- Main plate of a small four-rotor camera drone: carries motors, boards and body.
- Datum: middle of the four motor seats; x right, y forward, z up from the underside.
- Motor seats at x ±46, y ±34.5: four M2 screws on a 9 mm circle, one lying 40° from the x axis on the side towards the middle. A foot's 4.1 mm stem snaps through each centre.
- Four upright brackets on top, with M2 threads at x ±11.5, y 46.5, 41.5, −31 and −36. Their steps end the plate at y 49.5 and −39.
- Two board stacks, 20 × 20 mm M2, centred at y 21 and −12.5. At either, a 12 mm battery strap can pass through the plate at x ±10.
- A camera 19 mm high turns nose-up 0 to 35° about y 60.2, z 14, reaching 10 mm behind that axis. It must clear.
- Loads per seat: 1.5 N thrust, 20 N landing, both upwards.
- Bare boards sit close above.
- No carbon-fibre laminate available. 2,000 a year.

Bare boards above call for an insulator, and flying calls for low mass, so I take phenolic laminate, 2.5 mm thick. The router cuts holes, windows and outline in one program. No inside corner is under 0.8 mm radius, so a 1.5 mm cutter gets round them all.

The plate is a spine with four arms, each 8 mm wide. The landing sizes them: where the root fillets end, about 28 mm from the seat, 6 × 20 × 28 / (8 × 2.5²) = 67 MPa. I count on about 100 MPa. Thrust gives 5 MPa. Each arm ends in a 14 mm disc round the motor screws, with a 4.2 mm centre hole for the foot.

The camera's lower rear corner drops past the plate's top face at y 52.6, so the 9 mm chin stops at y 52. The plate ends 0.2 mm short of the bracket steps. Two windows and two small vents take weight out of the spine.

The model, in build123d:

```python
"""Bottom plate."""

import math
from build123d import *

MOTOR_X, MOTOR_Y = 46, 34.5             # 92 x 69, a diagonal of 115
BOTTOM_T = 2.5
NOSE_END, TAIL_END = 49.5, -39          # the plates end in the brackets' steps
CAMERA_GAP = 19.5                       # takes a 19 mm micro FPV camera
BRACKET_T = 3.5
PLAY = 0.2
M2_CLEAR = 2.2
SCREW_INSETS = (3, 8)                   # plate screws, from each step
SEAT_PCD, SEAT_ANGLE = 9, 40
SEAT_BORE = 4.2                         # takes the foot's 4.1 stem
PLATE_W, LUG_X = 27.5, 9.3              # a lug at each corner lies under a bracket
STACK_PITCH = 20                        # 20 x 20 M2 board pattern
STACK_YS = (21, -12.5)
WINDOW_L, WINDOW_W = 27, 11
STRAP_L, STRAP_W = 12.5, 2.5            # for a 12 mm battery strap
SCALLOP_X, SCALLOP_Y = 5, -36           # the tail end is cut back between the lugs
CORNER_R, NOOK_R, NOTCH_R = 0.8, 1.2, 3
ARM_W, ARM_SWEEP = 8, 10
TIP_R, TIP_BLEND, ROOT_R = 7, 8, 5
HIP_X, HIP_FROM, HIP_TO = 17, -3, -11
CHIN_W, CHIN_ROOT, CHIN_NOOK = 9, 43, 37.5
CHIN_END = 52                           # the chin ends behind the swing of a camera that reaches 10 behind its side screws
VENT_APEX, VENT_BASE, VENT_W = 5.5, 10, 7
FRONT, REAR, EDGE = NOSE_END - PLAY, TAIL_END + PLAY, PLATE_W / 2
CORNERS = [(-1, 1), (1, 1), (1, -1), (-1, -1)]      # front left, front right, rear right, rear left
MOTORS = [(side * MOTOR_X, end * MOTOR_Y) for side, end in CORNERS]
STACK_HOLES = [(side * STACK_PITCH / 2, y + end * STACK_PITCH / 2) for y in STACK_YS for side, end in CORNERS]
PLATE_SCREWS = [(side * (CAMERA_GAP + BRACKET_T) / 2, y) for side in (-1, 1) for inset in SCREW_INSETS for y in (NOSE_END - inset, TAIL_END + inset)]
GUARD_TURNS = (-SEAT_ANGLE, SEAT_ANGLE - 90, 180 - SEAT_ANGLE, SEAT_ANGLE)     # turn each seat's screw pattern, which a propeller guard shares
SEATS = [Location((x, y, 0), turn) for (x, y), turn in zip(MOTORS, GUARD_TURNS)]
SEAT_HOLES = [seat * hole for seat in SEATS for hole in PolarLocations(SEAT_PCD / 2, 4)]
UP = (0, 0, 1)


def both_sides(*points):
    return [(side * x, *rest) for x, *rest in points for side in (-1, 1)]


def corners_at(sketch, *points):
    """The sketch's corners that lie nearest to the points."""
    return [sketch.vertices().sort_by_distance(Vector(*point))[0] for point in points]


def stack_windows():
    with BuildSketch() as windows:
        with Locations([(0, y) for y in STACK_YS]):
            SlotOverall(WINDOW_L, WINDOW_W, rotation=90)
    return windows.sketch


def strap_slots():
    with BuildSketch() as slots:
        with Locations(both_sides(*[(STACK_PITCH / 2, y) for y in STACK_YS])):
            SlotOverall(STRAP_L, STRAP_W, rotation=90)
    return slots.sketch


def vents():
    """Two triangular lightening holes between the stacks."""
    y = sum(STACK_YS) / 2
    with BuildSketch() as holes:
        Polygon((VENT_APEX, y), (VENT_BASE, y - VENT_W / 2), (VENT_BASE, y + VENT_W / 2), align=None)
        fillet(holes.vertices(), CORNER_R)
        mirror(about=Plane.YZ)
    return holes.sketch


def arm_point(x, end, way):
    """A point on the front (way 1) or rear (-1) edge of the front (end 1) or rear (-1) right arm."""
    return x, end * (MOTOR_Y - (MOTOR_X - x) * math.tan(math.radians(ARM_SWEEP))) + way * ARM_W / 2


def bottom_outline():
    tail = [(SCALLOP_X, SCALLOP_Y), (LUG_X, REAR), (EDGE, REAR)]
    rear_arm = [arm_point(EDGE, -1, -1), arm_point(MOTOR_X, -1, -1), arm_point(MOTOR_X, -1, 1), arm_point(HIP_X, -1, 1)]
    hip = [(HIP_X, HIP_TO), (EDGE, HIP_FROM)]
    front_arm = [arm_point(EDGE, 1, -1), arm_point(MOTOR_X, 1, -1), arm_point(MOTOR_X, 1, 1), arm_point(EDGE, 1, 1)]
    nose = [(EDGE, FRONT), (LUG_X, FRONT), (LUG_X, CHIN_NOOK)]
    chin = [(CHIN_W / 2, CHIN_ROOT), (CHIN_W / 2, CHIN_END)]
    necks = [arm_point(MOTOR_X - TIP_R, end, way) for end, way in CORNERS]
    with BuildSketch() as outline:
        Polygon((0, SCALLOP_Y), *tail, *rear_arm, *hip, *front_arm, *nose, *chin, (0, CHIN_END), align=None)
        mirror(about=Plane.YZ)
        with Locations(MOTORS):
            Circle(TIP_R)
        fillet(corners_at(outline, *both_sides(*necks, *hip)), TIP_BLEND)
        fillet(corners_at(outline, *both_sides(front_arm[0], front_arm[-1], rear_arm[-1])), ROOT_R)
        fillet(corners_at(outline, *both_sides(*chin, rear_arm[0])), NOTCH_R)
        fillet(corners_at(outline, *both_sides(nose[-1], tail[0])), NOOK_R)
        fillet(corners_at(outline, *both_sides(*nose[:-1], *tail[1:])), CORNER_R)
    return outline.sketch


with BuildPart() as plate:
    extrude(bottom_outline(), BOTTOM_T)
    for opening in (stack_windows(), strap_slots(), vents()):
        extrude(opening, BOTTOM_T, dir=UP, mode=Mode.SUBTRACT)
    with Locations(STACK_HOLES + SEAT_HOLES + PLATE_SCREWS):
        Hole(M2_CLEAR / 2)
    with Locations(MOTORS):
        Hole(SEAT_BORE / 2)

result = plate.part
```
